Design the panel that keeps a motorcycle rider's right heel away from the brake's master cylinder.

- It shares the cylinder's two M6 screws. From the lower screw, the upper one is 27.5 mm forward and 35.5 mm up. The panel lies on the outer face of a 10 mm thick aluminium arm.
- The M6×30 screws also pass through that arm and a 10 mm cylinder lug, and need 5.2 mm for a nut.
- A step on the arm, 2 mm high, comes within 9.5 mm of the lower screw's axis, below it.
- Cover needed: up to 85 mm above the lower screw and 45 mm behind it.
- The heel pushes inwards with 100 N, about 53 mm from the line through the screws. No lasting bend.
- Weather, salt and boot wear; gold; light.
- Quantity: 600 a year.

Screw length limits the thickness: 30 − 10 − 10 − 5.2 leaves 4.8 mm, so I use 4 mm plate. It is 6061-T6, milled to outline and anodised gold.

Both screws are at the front edge, so the panel is a cantilever reaching aft. Just clear of the arm, 8 mm from the screw line, the heel's moment is 100 N × 45 mm = 4.5 Nm. At least 45 mm of plate width resists it, which keeps the stress under 40 MPa.

Two three-cornered windows lighten the panel behind that section. Their corners have a 2.5 mm radius for a small cutter, and the strips between them fan out to the aft edge.

The ends round the screws have a 7.5 mm radius, 2 mm short of the step below. The panel rises to 96 mm above the lower screw and reaches 50 mm aft. The boot side is chamfered 1 mm, and a 5 mm hole is drilled near the tip.

The part in CadQuery (millimetres):

```python
"""Right heel guard.

Drawn with x aft, y up and z outboard, the lower screw at (63, 94.5).
The last line mirrors it: x then runs forward and the lower screw is at (-63, 94.5).
"""

from math import asin, atan2, cos, hypot, sin
import cadquery as cq

EDGE = 0.8  # chamfer at the mouth of the tip hole
CLEAR = {5: 5.5, 6: 6.6, 8: 8.5}  # clearance holes
CYLINDER_SCREWS = [(35.5, 130), (63, 94.5)]
GUARD_T, GUARD_EDGE, TIP_HOLE_D = 4, 1, 5
RIGHT_TIP = (107, 185)
RIGHT_GUARD = [(*CYLINDER_SCREWS[1], 7.5), (78, 94, -6), (105, 133, 8), (*RIGHT_TIP, 6), (48, 143.5, -8), (*CYLINDER_SCREWS[0], 7.5)]
RIGHT_WINDOWS = [[(66.5, 137.5, 2.5), (104, 163, 2.5), (104, 174.5, 2.5)], [(68.5, 120, 2.5), (104, 133.5, 2.5), (104, 147.5, 2.5)]]


def belt(circles):
    """The closed outline of a belt that runs round the circles."""
    runs = []
    for (x, y, r), (u, v, s) in zip(circles, circles[1:] + circles[:1]):
        a = atan2(v - y, u - x) + asin((r - s) / hypot(u - x, v - y))
        out_x, out_y = sin(a), -cos(a)
        runs.append(((x + out_x * r, y + out_y * r), (u + out_x * s, v + out_y * s)))
    line = cq.Workplane("XY").moveTo(*runs[0][0])
    for (_, end), (onward, _) in zip(runs, runs[1:] + runs[:1]):
        line = line.lineTo(*end).tangentArcPoint(onward, relative=False)
    return line.close()


guard = belt(RIGHT_GUARD).extrude(GUARD_T)
for window in RIGHT_WINDOWS:
    guard = guard.cut(belt(window).extrude(GUARD_T))

guard = (
    guard.faces(">Z").edges().chamfer(GUARD_EDGE)
    .faces(">Z").workplane(origin=(0, 0, 0))
    .pushPoints(CYLINDER_SCREWS).hole(CLEAR[6])
    .pushPoints([RIGHT_TIP]).cskHole(TIP_HOLE_D, TIP_HOLE_D + 2 * EDGE, 90)
)

result = guard.mirror("YZ")
```
